A safety limiter senses heat through a copper bulb, 6 mm in diameter and 90 mm long, lying in a 5 mm wide slot in a steel deck. The bulb's axis is 1.66 mm above the deck's top face. Design the piece that keeps the bulb pressed into its slot through years of heating, cooling and transport, without crushing it. Two M3 threads are available in the deck, 48 mm apart on a line square to the bulb and centred on it. The deck may reach about 230 °C at worst. One piece goes into each heater, 600 a year.

A rigid strap would either crush the soft bulb or leave it loose, depending on tolerances. I make the clamp a spring: a strip of 0.38 mm stainless spring steel, 60 × 18 mm when folded, which also stands the deck's heat.

The middle rises into a ridge with 45° flanks, which centre the bulb over its slot. The ridge is 0.6 mm lower than one that would just touch, so tightening the screws makes the strip flex and press on the bulb.

The strip is laser cut and folded. Hard spring strip cracks in tight bends, so the inside radius is four thicknesses, about 1.5 mm. Flat feet on both sides have 3.4 mm holes for the M3 screws.

CAD program (CadQuery, mm):

```python
"""Bulb clamp."""

import math
import cadquery as cq

M3_HOLE = 3.4
BULB_D = 6
BULB_SLOT = 5
BULB_Z = math.sqrt(BULB_D ** 2 - BULB_SLOT ** 2) / 2
CLAMP_HOLES, CLAMP_T, CLAMP_BEND = 48, 0.38, 4  # spring strip, bent at four thicknesses

ridge, end = BULB_Z + BULB_D / math.sqrt(2) - 0.6, CLAMP_HOLES / 2 + 6
foot = ridge + CLAMP_T * math.tan(math.radians(22.5))
top = ridge + CLAMP_T * math.sqrt(2)


def bends(*heights):
    """Pick the fold edges at the given heights, leaving out the ends of the strip."""
    return lambda e: abs(e.Center().x) < end - 1 and any(abs(e.Center().z - z) < 1e-4 for z in heights)


clamp = (
    cq.Workplane("XZ")
    .polyline([
        (-end, 0), (-ridge, 0), (0, ridge), (ridge, 0), (end, 0),
        (end, CLAMP_T), (foot, CLAMP_T), (0, top), (-foot, CLAMP_T), (-end, CLAMP_T),
    ])
    .close()
    .extrude(9, both=True)
)
# inside of the bends first, then the outside
clamp = clamp.edges("|Y").filter(bends(CLAMP_T, ridge)).fillet(CLAMP_BEND * CLAMP_T)
clamp = clamp.edges("|Y").filter(bends(0, top)).fillet((CLAMP_BEND + 1) * CLAMP_T)

holes = cq.Workplane("XY").rarray(CLAMP_HOLES, 1, 2, 1).circle(M3_HOLE / 2).extrude(4, both=True)

result = clamp.cut(holes)
```
